A bench tester of about 44 kg needs a floor for its welded steel cabinet. The floor closes the underside and carries a 5 kg drawer of electrical controls on two runners. It is fitted from below and must come off again.

Take as origin the point midway between the cabinet's sides and 300 mm behind its front, x right, y to the rear. The cabinet's outside runs from x −375 to 375 and y −300 to 270. Its inward flanges hold M4 nuts at (±360, ±90) and (±150, −285/255), and M6 nuts for four feet at (±360, −235/215). The feet are screwed up through the floor. Expect the nuts to be out of place by some tenths after welding.

The runners are held from above by M4 screws at (−166.5/186.5, −67/173). An M4 earth stud stands at (−215, −225). Dry indoor air; ten a year.

This can stay a flat sheet: the cabinet's flanges lie on it all round, and the feet clamp it against them, so the machine's weight passes straight through. The floor and the drawer, 11 kg together, hang from the flanges by the eight M4 screws and the feet. I make it 744 x 564 mm, 3 mm inside the cabinet on every side, so that no edge shows or catches from the side. Hands that lift the cabinet from below still bear on this edge, and straight from the laser it would be sharp under their share of 44 kg. So it is broken by 0.3 mm all round, above and below, with a file. Corners are rounded to 4 mm.

Galvanised steel, 1.9 mm thick, is cut by laser and needs no paint. That also leaves bare metal under the earth terminal.

To take up the scatter of the welded nuts, the M4 holes are 5.2 mm and the M6 holes 7.5 mm. The runners are different: they must stay parallel for the drawer, so their screws go into press nuts set in 5.4 mm holes, all cut in the same laser job. The earth stud is pressed into a 4 mm hole.

The part in FreeCAD (millimetres):

```python
"""Tray."""

import FreeCAD as App
import Part
from FreeCAD import Vector

WELDED_FIT = {4: 5.2, 6: 7.5}  # clearance holes that take up the scatter of cutting and welding
WIDTH = 750
FRONT = -300
REAR = 270
EDGE_BREAK = 0.3  # filed onto the outline, on which hands bear when they lift the cabinet
TRAY_T = 1.9
SIDE = WIDTH / 2
FLANGE_NUT_IN, SIDE_NUTS, CROSS_NUTS, FOOT_YS = 15, (-90, 90), (-150, 150), (-235, 215)
DRAWER_X = 10
DRAWER_W = 340
RUNNER_Y = 53
RUNNER_W = 20
RUNNER_SCREWS = (-120, 120)
RUNNER_GROOVE_DEPTH = 4
RUNNER_PLAY = 0.5
RUNNER_XS = [DRAWER_X + s * (DRAWER_W / 2 + RUNNER_PLAY + RUNNER_W / 2 - RUNNER_GROOVE_DEPTH) for s in (-1, 1)]
EARTH_AT = (-215, -225)


def drilled(shape, d, depth, points):
    return shape.cut([Part.makeCylinder(d / 2, depth, Vector(x, y, 0)) for x, y in points])


TRAY_SCREWS = [(s * (SIDE - FLANGE_NUT_IN), y) for s in (-1, 1) for y in SIDE_NUTS]
TRAY_SCREWS += [(x, y) for y in (FRONT + FLANGE_NUT_IN, REAR - FLANGE_NUT_IN) for x in CROSS_NUTS]
FEET = [(s * (SIDE - FLANGE_NUT_IN), y) for s in (-1, 1) for y in FOOT_YS]
CLINCH = {4: (5.4, 7.9, 2), 6: (8.7, 11, 4)}  # shank, body, height
TRAY_NUTS = [(x, RUNNER_Y + y) for x in RUNNER_XS for y in RUNNER_SCREWS]

tray = Part.makeBox(WIDTH - 6, REAR - FRONT - 6, TRAY_T, Vector(3 - SIDE, FRONT + 3, 0))
tray = tray.makeFillet(4, [e for e in tray.Edges if e.BoundBox.ZLength > TRAY_T / 2])
# Before the holes are cut: press nuts and stud grip by a sharp edge
tray = tray.makeChamfer(EDGE_BREAK, [e for e in tray.Edges if e.BoundBox.ZLength < TRAY_T / 2])
tray = drilled(tray, WELDED_FIT[4], TRAY_T, TRAY_SCREWS)
tray = drilled(tray, WELDED_FIT[6], TRAY_T, FEET)
tray = drilled(tray, CLINCH[4][0], TRAY_T, TRAY_NUTS)
tray = drilled(tray, 4, TRAY_T, [EARTH_AT])  # M4 clinch stud

result = tray
Part.show(result)
```
